- First gear on the motor of an electric valve actuator. Distances are along the shaft from the motor's mounting face.
- Motor shaft: 5.99 mm diameter, ending at 34 mm, with a 2 mm cross hole at 19.5 mm.
- It drives a steel wheel of 63 teeth, module 0.8, 20° pressure angle, which lies from 24.5 to 34.5 mm. The shafts are 32 mm apart.
- A plate covers the motor's face up to 4 mm.
- Rated 0.305 N m at 1,250 rpm, in both directions, with about 490 turns for each stroke of the valve.
- The drive must not slip: a brake in the motor holds the valve through this gear.
- Runs in grease behind a closed cover.
- 3,000 a year.

With 32 mm centres and 63 teeth on the wheel, module 0.8 leaves 17 teeth here. The tooth load is only 0.305 N m / 6.8 mm = 45 N. Wear over many turns decides the material: 42CrMo4, nitrided after cutting.

- **Fixing:** a 2 mm spring pin through hub and shaft drives both ways and cannot slip, as a set screw on a round shaft might. Its hole is in a plain hub, because drilled through the toothed part it would break into the teeth.
- **Hub:** 11 mm diameter and 8 mm long, which leaves 2.5 mm of wall round the 6 mm bore. It is thinner than the 11.6 mm tooth root, so the hob runs clear over it.
- **Teeth:** 11 mm long, 0.5 mm past the wheel on each side, so small errors along the shaft do not narrow the contact.

It is turned from bar, bored through, hobbed and cross-drilled.

CAD program (CadQuery, mm):

```python
"""Motor pinion, along z; the motor's mounting face is at z = 65."""

from math import acos, cos, degrees, pi, radians, sin, tan
import cadquery as cq


def polar(r, angle):
    return r * cos(radians(angle)), r * sin(radians(angle))


JOINT_X = 100
SPUR_M = 0.8
PINION_N = 17
SPUR_W = 10
FAST_X = 89.5
PINION_X = 81
PINION_PIN_X = 84.5

HUB_R = 11 / 2
TIP_R = SPUR_M * (PINION_N + 2) / 2
SHOULDER = FAST_X - 0.5
END = FAST_X + SPUR_W + 0.5
EDGE = 0.5

# (radius, height) points
MOTOR_PINION = [
    (0, PINION_X),
    (HUB_R - EDGE, PINION_X),
    (HUB_R, PINION_X + EDGE),
    (HUB_R, SHOULDER),
    (TIP_R, SHOULDER),
    (TIP_R, END - EDGE),
    (TIP_R - EDGE, END),
    (0, END),
]


def teeth(sketch, module, count, backlash, tip=1, root=1.25):
    """Draws the section of a 20 degree involute gear, with a tooth on +x."""
    r, pressure = module * count / 2, radians(20)
    base, low, high = r * cos(pressure), r - root * module, r + tip * module

    def involute(radius):
        a = acos(min(base / radius, 1))
        return tan(a) - a

    def half(radius):
        return degrees(pi / 2 / count - backlash / 2 / r + involute(r) - involute(radius))

    flank = [base + (high - base) * (k / 4) ** 1.5 for k in range(5)]
    pitch = 360 / count
    sketch = sketch.moveTo(*polar(low, -half(low)))
    for k in range(count):
        a = k * pitch
        sketch = (
            sketch.lineTo(*polar(base, a - half(base)))
            .spline([polar(f, a - half(f)) for f in flank[1:]], includeCurrent=True)
            .threePointArc(polar(high, a), polar(high, a + half(high)))
            .spline([polar(f, a + half(f)) for f in flank[-2::-1]], includeCurrent=True)
            .lineTo(*polar(low, a + half(low)))
            .threePointArc(polar(low, a + pitch / 2), polar(low, a + pitch - half(low)))
        )
    return sketch.close()


pinion = cq.Workplane("XZ").polyline(MOTOR_PINION).close().revolve(360, (0, 0), (0, 1))

gaps = teeth(
    cq.Workplane("XY", origin=(0, 0, PINION_X)).circle(SPUR_M * PINION_N),
    SPUR_M, PINION_N, 0.08,
).extrude(JOINT_X + 1 - PINION_X)

bore = cq.Workplane("XY", origin=(0, 0, PINION_X)).circle(6 / 2).extrude(30)
pin_hole = cq.Workplane("YZ", origin=(-10, 0, PINION_PIN_X)).circle(2 / 2).extrude(20)

result = pinion.cut(gaps).cut(bore).cut(pin_hole)
```
